On each side of a tug's wheel cradle a small electric cylinder needs a firm wall to push against. On one side it moves the gate, with up to 10 kN; on the other it moves a latch, with 1.5 kN. We want one part for both sides, 40 a year.

It stands across a channel formed by the cradle's side wall, a sill below and a rail above. Zero is the corner of wall and sill. The rail's underside is 290 mm up, and sill and rail both reach 140 mm out from the wall.

The gate cylinder's bracket sits 85 mm out and 65 mm up, with a foot 44 mm wide and 12 mm high. The latch's sits 33.5 mm out and 200 mm up, with a foot 12 mm wide and 44 mm high. Both forces act fore and aft.

Up to two 9 mm cables and a 5 mm one must pass through the channel, in the open air.

What counts is bending under the gate cylinder. Suppose the rib were held only by sill and rail: 10 kN × 65 × 225 / 290 = 504 Nm. On a section 135 mm wide and 12 mm thick that is 156 MPa, and the weld to the side wall lowers it further. So 12 mm of S355 is enough.

The plate is laser-cut to 135 × 290 mm. It ends 5 mm inside the edges of sill and rail, which leaves a ledge for the fillet welds.

One 56 mm hole passes all the cables, with room to draw their plugs through. It sits 90 mm out and 235 mm up, clear of both bracket feet and far from the highly loaded lower part.

The piece is flat and has no threads, so turned over it serves the other side. Zinc plating follows after welding.

The model, in build123d:

```python
"""Cradle rib. x counts from the tug's middle and y from the ground, so the corner of wall and sill lies at (640, 185)."""

from build123d import *

THIN = 12
PLATE = 20
HEAVY = 25
TOP = 500
CRADLE_X = 620
CRADLE_BOTTOM = 165
RAIL_X = 690
RAIL_W = 180
SILL_TOP, RAIL_UNDER = CRADLE_BOTTOM + PLATE, TOP - HEAVY
JUNCTION_AT = (2220, 400)


def outline(points, r=0, mode=Mode.ADD):
    area = sum(a[0] * b[1] - b[0] * a[1] for a, b in zip(points, [*points[1:], points[0]]))
    face = Face(Wire.make_polygon(points if area > 0 else points[::-1]))
    add(face.fillet_2d(r, face.vertices()) if r else face, mode=mode)


def patch(xs, ys, r=0, mode=Mode.ADD):
    outline([(xs[0], ys[0]), (xs[1], ys[0]), (xs[1], ys[1]), (xs[0], ys[1])], r, mode)


def holes(points, d):
    with Locations(*points):
        Circle(d / 2, mode=Mode.SUBTRACT)


CRADLE_OUT, RAIL_OUT = CRADLE_X + PLATE, RAIL_X + RAIL_W / 2
RIB_WAY = (RAIL_X + 40, JUNCTION_AT[1] + 20)

# Anchors the gate's or the latch's cylinder
with BuildPart() as piece:
    with BuildSketch():
        patch((CRADLE_OUT, RAIL_OUT - 5), (SILL_TOP, RAIL_UNDER))
        holes([RIB_WAY], 56)
    extrude(amount=THIN)

result = piece.part
```
